Background: 11 kV current leaves a transformer through a hollow porcelain insulator. This part runs up its middle and also holds the fittings at both ends. Heights are from the porcelain's seat on the cover.

- Porcelain: foot at -80 mm, head at +234 mm; bore 22 mm, narrowing to 14 mm in the head. An 8 mm cross hole at -55 mm is free for locking.
- Below the foot, in order: a 6 mm guide, a nut, two 2 mm cable lugs and a second nut.
- Above the head: a seal squeezed to 4 mm, a 6 mm cap, a nut, a 6 mm lock nut, and a terminal with a socket 32 mm deep that starts at +262 mm.
- All threads M12; full nuts are 10.8 mm high.
- 105 A continuously; oil inside, weather at the top.
- It must not turn as the nuts are tightened.
- 600 a year.

Everything that goes on the stem is M12, so a plain 12 mm copper rod does the job. It is sawn from drawn stock and needs no turning between its threads.

The length is 407 mm, from -116 to +291 mm. Below, the stack of guide, nuts and lugs ends at -111.6 mm, so the rod shows about 4 mm. Above, it enters the terminal's socket by 29 of 32 mm and never bottoms. The lower thread is 40 mm long and the upper 50 mm, and they run 10 and 3 mm past the first nut at their ends.

To stop it turning, a 5 mm hole is reamed across the rod at -55 mm, level with the porcelain's cross hole, for a pin that reaches into the porcelain. This is the weakest section: about 55 mm² remain, and 105 A makes 1.9 A/mm², which is easy in oil.

Tin plating protects the joints in oil and in weather.

The part in build123d (millimetres):

```python
"""LV stem. z = 0 is its lower end, 116 mm below the porcelain's seat."""

from build123d import *

GASKET_GAP = 4
PIN_GRIP = 0.02
COVER_TOP = 1290
BUSHING_Z = COVER_TOP + GASKET_GAP
LV_STEM_Z = 1178
LV_STEM_L = 407
LV_KEY_Z = -55
CUT = Mode.SUBTRACT


def boss(d, start, end, mode=Mode.ADD):
    """A cylinder from point to point in the open part."""
    way = Vector(end) - Vector(start)
    with Locations(Plane(start, z_dir=way).location):
        Cylinder(d / 2, way.length, align=(Align.CENTER, Align.CENTER, Align.MIN), mode=mode)


def drill(d, start, end):
    boss(d, start, end, CUT)


def cross_hole(d, z, reach=60):
    drill(d, (0, -reach, z), (0, reach, z))


def pin_hole(d, z):
    cross_hole(d - PIN_GRIP, z)


def make_pin(d, length):
    with BuildPart() as part:
        boss(d, (0, 0, 0), (0, 0, length))
        chamfer(part.edges().filter_by(GeomType.CIRCLE), d / 10)
    return part.part


STEM_KEY_Z = BUSHING_Z + LV_KEY_Z - LV_STEM_Z

with BuildPart() as part:
    add(make_pin(12, LV_STEM_L))
    pin_hole(5, STEM_KEY_Z)

result = part.part
```
